Each front foot of our generating set's power unit rests on two rubber buffers inside a steel stool. Design the floor that the buffers stand on. Datum: midway between the buffers, on the face under them.

- **Buffers:** 75 mm diameter, centres at ±44 mm. Each has an M12 stud reaching 23 mm down, for a nut 10.8 mm high.
- **Stool:** a U in plan. Its inside faces lie at ±91.5 mm and, at the back, 44 mm from the datum; the inside bends have 10 mm radius. The side walls end 52 mm from the datum on the open side. All walls run from 81 mm below the datum to 30 mm above.
- **Load:** 2.7 kN per buffer at rest. In a shock the rubber sinks 10 mm in all before the foot meets a stop; at 750 N/mm that is 7.5 kN per buffer.

It stands in a plant room, with drips of oil and diesel. We need 80 a year.

The floor has to carry two buffers at 7.5 kN each and pass their studs. A flat plate does that, laser-cut from S235, which welds well to the stool.

The outline of 183 × 96 mm fills the U, with two corners rounded to 10 mm for the bends. Three edges can then be welded, and the open side leaves the nuts within reach.

I take the plate as a beam held at both side walls. The moment there is 7,500 × 47.5 × 135.5 / 183 = 264 N m. At 10 mm thick the section modulus is 96 × 10² / 6 = 1,600 mm³, so the stress is 165 MPa; the weld along the back lowers it further. By the same sum an 8 mm plate would reach 258 MPa, above the 235 MPa yield.

Thicker plate costs thread: 10 mm leaves 13 mm of stud for the 10.8 mm nut, while 15 mm would leave only 8 mm. The two holes are 13.5 mm, clearance for M12.

The model, in FreeCAD:

```python
"""Engine cradle. The floor in a pedestal, on which its two buffers stand.

The origin lies 65 mm above the brief's datum, on the face that the engine's foot stands on."""

import FreeCAD as App
import Part
from FreeCAD import Vector

SEAT_T = 25
SET_BUFFER = {"high": 40, "thread": 12}  # eight carry 2.7 kN each and sink 3.6: 8 Hz
BUFFER_X, CRADLE_T = (-44, 44), 10
CRADLE_Z = -SEAT_T - SET_BUFFER["high"]
ENGINE_MOUNT = {"length": 205, "width": 110}
CLEARANCE = {4: 4.5, 5: 5.5, 6: 6.6, 8: 9, 10: 11, 12: 13.5, 16: 17.5, 20: 22}

PEDESTAL_T, PEDESTAL_BEND = 8, 10
mount = ENGINE_MOUNT

x, y = mount["length"] / 2 - 3 - PEDESTAL_T, mount["width"] / 2 - 3
bottom = CRADLE_Z - CRADLE_T

p = Part.makeBox(2 * x, 2 * y - PEDESTAL_T, CRADLE_T, Vector(-x, PEDESTAL_T - y, bottom))
corners = [e for e in p.Edges if e.BoundBox.ZLength > CRADLE_T / 2 and e.CenterOfMass.y < 0]
p = p.makeFillet(PEDESTAL_BEND, corners)

for at in BUFFER_X:
    p = p.cut(Part.makeCylinder(CLEARANCE[SET_BUFFER["thread"]] / 2, CRADLE_T + 2, Vector(at, 0, bottom - 1)))

result = p
Part.show(result)
```
